Mechanics should lift the robot's computer out in one go, from the empty cargo bay. Design the plate that closes the bulkhead's opening and carries the electronics on its far side.

Datum: the middle of the opening's lower edge. The opening is 372 mm wide and 260 high. M4 nuts stand at x = ±197, z = 9, 129 and 249. The bay's floor is at z = -28 and the lid at 290. The cargo box stands 17 mm behind the bulkhead.

The plate carries:
- a computer, 130 x 130 x 80 mm, 1.3 kg, four M4 on a 110 mm square;
- a router, 110 x 80 x 28, two M4 90 apart;
- a backup battery, 100 x 60 x 40, two M4 80 apart;
- a circuit board, 140 x 130, with holes 5 mm in from its edges.

Everything leaves through the opening with the plate. Its cargo side may see a few drops of rain. 1,000 a year.

With only 17 mm between bulkhead and cargo box, the plate has to be flat on the cargo side. A laser-cut blank of 1.9 mm 5052 does it, without a bend. It is 412 x 288 mm, so it laps the opening by 20 mm at the sides, enough for the screws, and by 14 above and below. It stays clear of floor and lid.

The units stand in two columns: the computer with the backup battery over it, and the board with the router over it. That uses about 350 mm of the opening's width, with at least 6 mm to its edge, so the loaded plate passes straight through.

Units are screwed on from the cargo side through 4.5 mm holes. The board sits on pressed-in standoffs, which keep its solder side off the metal. Six M4 screws carry the plate and its electronics, about 3 kg together. It needs no coating, as bare 5052 stands a few drops of rain.

CAD program (CadQuery, mm):

```python
"""Service plate. The brief's datum, the middle of the opening's lower edge, lies at (0, -156, 326) here; z points up and +y into the cargo bay."""

import cadquery as cq

BOTH = (-1, 1)
THIN = 1.9
CLEAR = {3: 3.4, 4: 4.5, 5: 5.5, 6: 6.6, 8: 9, 10: 11}
STANDOFF_D = 4.2
BODY_BOARD = (140, 130)
BOARD_EDGE = 5
BULKHEAD_Y = -156
SERVICE_OPENING, SERVICE_LAP = (-186, 186, 326, 586), (20, 14)  # the computer's plate comes out into the cargo bay
SERVICE_SCREWS = [(s * 197, z) for s in BOTH for z in (335, 455, 575)]
COMPUTER, ROUTER, BACKUP = ((-105, 400), (130, 130, 66), (110, 110)), ((110, 535), (110, 80, 28), (90, 0)), ((-110, 535), (100, 60, 40), (80, 0))
BODY_BOARD_AT = (110, 420)


def board_holes(size):
    return [(s * (size[0] / 2 - BOARD_EDGE), t * (size[1] / 2 - BOARD_EDGE)) for s in BOTH for t in BOTH]


def unit_holes(unit):
    (x, z), _, (across, up) = unit
    return sorted({(x + s * across / 2, z + t * up / 2) for s in BOTH for t in BOTH})


BODY_STANDOFFS = [(BODY_BOARD_AT[0] + u, BODY_BOARD_AT[1] + v) for u, v in board_holes(BODY_BOARD)]

UNIT_SCREWS = [unit_holes(unit) for unit in (COMPUTER, ROUTER, BACKUP)]

(left, right, low, high), (side, end) = SERVICE_OPENING, SERVICE_LAP
result = (
    cq.Workplane("XZ", origin=(0, BULKHEAD_Y, 0))
    .moveTo((left + right) / 2, (low + high) / 2)
    .rect(right - left + 2 * side, high - low + 2 * end)
    .extrude(-THIN)
    .edges("|Y")
    .fillet(6)
    .pushPoints(sum(UNIT_SCREWS, SERVICE_SCREWS))
    .hole(CLEAR[4])
    .pushPoints(BODY_STANDOFFS)
    .hole(STANDOFF_D)
)
```
